A small quadcopter holds its height by air pressure, and gusts from its own rotors inside the body would upset the reading. The sensor, 2 × 2.5 mm with its port on top, sits on one circuit board, and a second board lies parallel, 2.0 mm above the sensor's top, with its edges 2.7 mm from the sensor's centre on two sides. What is needed, 100,000 times a year, is a piece that fills this gap over the port, slows gusts, lets steady pressure through, and goes in when the boards are plugged together.

Steady pressure must pass and quick gusts must not, which is what open-cell foam does; a closed-cell foam would seal the port. Polyurethane is soft enough to be squeezed without loading the sensor much.

The pad is 3.5 mm square, so it overlaps the sensor by 0.5 mm or more on every side and still stays inside the upper board's edges. It is 2.8 mm thick and is squeezed to 2.0 mm when the boards close, about 29 %, so it stays in touch with the port's face despite tolerances.

It is die cut from sheet with adhesive on one face and stuck to the upper board, which brings it down on the sensor as the boards are plugged together. The corners have R0.5, which a bent cutting rule can follow.

CAD program (CadQuery, mm):

```python
"""Barometer foam."""

import cadquery as cq

BARO_FOAM_W, BARO_FOAM_R, BARO_FOAM_T = 3.5, 0.5, 2.8  # squeezed to 2 over the sensor

foam = (
    cq.Workplane("XY")
    .rect(BARO_FOAM_W, BARO_FOAM_W)
    .extrude(BARO_FOAM_T)
    .edges("|Z")
    .fillet(BARO_FOAM_R)
)

result = foam
```
